We need the upper cover for a toy quadcopter's electronics and four arms; it also props up the centre of the propeller guard. Millimetres from floor (z 0) and central axis, arms at 0, 90, 180, 270°.
- Frame: joint z 13. Arms 8.5 wide at radius 17.4, 4.9 at 35; webs inside to z 16.5, 0.85 in from the flanks. Ring radius 18.1 to z 13.6, slotted 1.2 wide at 225°.
- Motors: 6.0 wide, radius 41.5, in holders with a 4.8 gap facing inward from radius 38.5, tops z 19.
- Screws: 1.4, from below at radius 21.4, z 13.6 to 17.5.
- Belly rim: radius 19.4.
- Guard: 2.2 x 9.3 pin, tapering to 2.0 at its tip, under a 3.3 shoulder at z 36.5, pressing down with 15 N.
- Board: radius 16.8 to z 15.8; parts and leads on it to z 17.4 within radius 16, 18.5 within 15 and 21 within 12.
- Propeller blades: above z 24.5 beyond radius 14; clockwise at 0 and 180°, others anticlockwise, to be shown.
Yearly need: 200,000.

The propellers sweep over the pod's edge, so the roof is a dome: a sphere of radius 20.6 mm with its crown at z 26.6, which has fallen to z 21.1 at radius 14, just inside the blades' reach. It is injection moulded in PP from a polished cavity, since this is the face people see, with 0.8 mm walls.

A tube rises from the crown to z 36.5 to take the guard's pin. It is 4.0 mm outside with a 2.4 mm bore, which leaves the pin 0.1 mm a side. At its mouth, where a lead-in opens the bore to 2.6 mm, the 3.3 mm shoulder still bears on 3.2 mm², so 15 N gives under 5 MPa.

The arms are hollow and close over the frame's webs, with flanks drafted 4°. In each stands a screw boss with a 1.1 mm pilot; the screw engages 3.9 mm, or 2.8 diameters. A tongue at each arm's end fills the gap in the motor holder. One rib under the dome finds the ring's slot, so the direction marks, one dot or two in a dimple, always stand on the right arms.

CAD program (CadQuery, mm):

```python
"""Top shell."""

import math
import cadquery as cq

ROTOR_R = 41.5
SEAM_Z = 13.0  # top shell on frame and belly
HEADING = -45
DRAFT = 1.0
SENSES = (-1, 1, -1, 1)  # of the rotors at +x, +y, -x and -y, seen from above: -1 is clockwise
SCREW_D = 1.4
PILOT_D = 1.1
BOSS_D = 3.1
POD_SCREW_R = 21.4
MOTOR_D = 6.0
MARK_D = 0.7
MARK_PITCH = 1.0
MARK_H = 0.2
HOLDER_R = 4.1
HOLDER_TOP = 19.0
CHEEK_X = 3.0
DUCT_X = 5.4
TONGUE_X, TONGUE_HALF, FIT = 2.6, 2.3, 0.1  # the shell's tongue between the cheeks, and the play between mouldings
ARM_PLAN = [(17.4, 4.25), (35.0, 2.45), (37.0, 2.6), (ROTOR_R - CHEEK_X + 0.2, 3.4)]  # radius, half width at the seam
RING_TOP = 13.6
ARM_BOSS_TOP = RING_TOP
KEY_T = 0.8
KEY_R = 17.2
WALL = 0.8
DOME_R, DOME_TOP = 20.6, 26.6
DOME_Z = DOME_TOP - DOME_R
POD_R = math.sqrt(DOME_R**2 - (SEAM_Z - DOME_Z) ** 2)
SHELL_ARM_DRAFT, SHELL_ARM_EDGE, SPINE_H, SPINE_HALF, SPINE_END = 4, 0.8, 0.25, 1.2, 34.7
DIMPLE_R, DIMPLE_D = 31.5, 2.2  # holds the mark of the propeller's hand
RAMP_FOOT, RAMP_ANGLE, ARM_BLEND = 21.5, 18, 0.6  # the arm's back climbs on to the dome
TUBE_D, TUBE_BORE, TUBE_TOP, TUBE_BLEND = 4.0, 2.4, 36.5, 0.6  # with a wall that fills


def lean(height, angle=DRAFT):
    return height * math.tan(math.radians(angle))


def both_sides(half):
    """Corners of an outline that is symmetric about x."""
    return [(x, -y) for x, y in half] + half[::-1]


def arm_half_width(r):
    (r0, w0), (r1, w1) = ARM_PLAN[:2]
    return w0 + (w1 - w0) * (r - r0) / (r1 - r0)


def hand_mark(sense):
    """Where the dots stand along a blade or arm: one for a clockwise rotor, two for the other."""
    return [0.0] if sense < 0 else [-MARK_PITCH / 2, MARK_PITCH / 2]


def cone(bottom_r, top_r, z, height):
    """An upright cone on the z axis, with its foot at z."""
    return cq.Workplane(obj=cq.Solid.makeCone(bottom_r, top_r, height, cq.Vector(0, 0, z)))


def ball(radius):
    """A sphere about the dome's centre, with its seam between two arms."""
    return cq.Workplane("XY").sphere(radius).rotate((0, 0, 0), (0, 0, 1), 135).translate((0, 0, DOME_Z))


def on_each_arm(body, radius=0):
    shape = body.val()
    return cq.Workplane("XY").polarArray(radius, 0, 360, 4).eachpoint(lambda loc: shape.moved(loc))


def shell_arm(wall):
    """The back of one arm, or with a wall the room inside it."""
    start = 10.0
    plan = [(r, arm_half_width(r) - wall) for r in (start, ARM_PLAN[1][0])]
    plan += [(ROTOR_R - HOLDER_R, ARM_PLAN[1][1] - wall)] if wall else [ARM_PLAN[2], (ROTOR_R - CHEEK_X - FIT, ARM_PLAN[3][1] - 2 * FIT)]
    top = HOLDER_TOP - SPINE_H - wall
    above = (
        cq.Workplane("XZ")
        .polyline([(start, top + lean(RAMP_FOOT - start, RAMP_ANGLE)), (RAMP_FOOT, top), (ROTOR_R, top), (ROTOR_R, DOME_TOP), (start, DOME_TOP)])
        .close()
        .extrude(10, both=True)
    )
    arm = (
        cq.Workplane("XY", origin=(0, 0, SEAM_Z))
        .polyline(both_sides(plan))
        .close()
        .extrude(10, taper=SHELL_ARM_DRAFT)
        .cut(above)
    )
    if not wall:
        arm = (
            arm.edges()
            .filter(lambda e: min(v.Z for v in e.Vertices()) > top - 0.01 and abs(e.Center().y) > 1)
            .fillet(SHELL_ARM_EDGE)
        )
        spine = [(RAMP_FOOT - 2, SPINE_HALF + 1), (SPINE_END, SPINE_HALF)]
        arm = arm.union(
            cq.Workplane("XY", origin=(0, 0, top)).polyline(both_sides(spine)).close().extrude(SPINE_H, taper=30)
        )
    return arm


def make_top_shell():
    back, room = shell_arm(0), shell_arm(WALL)
    # closes the holder's inner side, round the can
    collar = (
        cq.Workplane("XY", origin=(0, 0, SEAM_Z))
        .polyline(both_sides([(-DUCT_X, HOLDER_R), (-CHEEK_X - FIT, HOLDER_R), (-CHEEK_X - FIT, TONGUE_HALF), (-TONGUE_X, TONGUE_HALF)]))
        .close()
        .extrude(HOLDER_TOP - SEAM_Z, taper=DRAFT * 0.6)
        .intersect(cone(HOLDER_R + FIT, HOLDER_R, SEAM_Z, HOLDER_TOP - SEAM_Z))
    )

    above_seam = cq.Workplane("XY", origin=(0, 0, SEAM_Z)).box(3 * DOME_R, 3 * DOME_R, DOME_R, centered=(True, True, False))
    tube_h = TUBE_TOP - DOME_TOP
    shell = (
        ball(DOME_R)
        .intersect(above_seam)
        .union(cone(TUBE_D / 2 + 0.1, TUBE_D / 2, DOME_TOP - 0.5, tube_h + 0.5))  # takes the cage's pin
    )
    shell = (
        shell.edges("%CIRCLE")
        .filter(lambda e: e.radius() < TUBE_D and e.Center().z < DOME_TOP + 1)
        .fillet(TUBE_BLEND)
    )
    shell = shell.union(on_each_arm(back))
    shell = (
        shell.faces("%SPHERE")
        .edges()
        .filter(
            lambda e: SEAM_Z + 0.5 < e.Center().z < DOME_TOP - 2
            and min(abs(e.Center().x), abs(e.Center().y)) < ARM_PLAN[0][1] + 1
        )
        .fillet(ARM_BLEND)
    )
    shell = (
        shell.union(on_each_arm(collar, ROTOR_R))
        .cut(ball(DOME_R - WALL))
        .cut(on_each_arm(room))
        .cut(on_each_arm(cone(MOTOR_D / 2 + 2 * FIT, MOTOR_D / 2 + FIT, SEAM_Z, HOLDER_TOP - SEAM_Z), ROTOR_R))
    )

    boss = cone(BOSS_D / 2 - 0.05, BOSS_D / 2, ARM_BOSS_TOP, HOLDER_TOP - ARM_BOSS_TOP - WALL / 2)
    pilot = cq.Workplane("XY", origin=(0, 0, ARM_BOSS_TOP)).circle(PILOT_D / 2).extrude(HOLDER_TOP - ARM_BOSS_TOP - WALL)
    shell = (
        shell.union(on_each_arm(boss, POD_SCREW_R))
        .cut(on_each_arm(pilot, POD_SCREW_R))
        .cut(on_each_arm(cone(SCREW_D / 2, PILOT_D / 2, ARM_BOSS_TOP, 0.3), POD_SCREW_R))
        .cut(cone(TUBE_BORE / 2 - 0.1, TUBE_BORE / 2, DOME_TOP, tube_h))
        .cut(cone(TUBE_BORE / 2 - 0.2, TUBE_BORE / 2 + 0.1, TUBE_TOP - 0.5, 0.5))
    )

    # each arm shows the hand of its propeller, and a key turns the marks to their motors
    shell = shell.cut(on_each_arm(cone(DIMPLE_D / 2 - 0.1, DIMPLE_D / 2, HOLDER_TOP - MARK_H, MARK_H), DIMPLE_R))
    dot = cone(MARK_D / 2, MARK_D / 2 - 0.1, HOLDER_TOP - MARK_H, MARK_H)
    for k, sense in enumerate(SENSES):
        for x in hand_mark(sense):
            shell = shell.union(dot.translate((DIMPLE_R + x, 0, 0)).rotate((0, 0, 0), (0, 0, 1), 90 * k))

    in_wall = lambda r: (r, DOME_Z + math.sqrt((DOME_R - WALL / 2) ** 2 - r * r))
    key = [(KEY_R + 0.1, SEAM_Z + FIT), (POD_R - WALL / 2, SEAM_Z + FIT), in_wall(KEY_R)]
    return shell.union(
        cq.Workplane("XZ")
        .polyline(key)
        .close()
        .extrude(KEY_T / 2, both=True)
        .rotate((0, 0, 0), (0, 0, 1), HEADING - 90)
    )


result = make_top_shell()
```
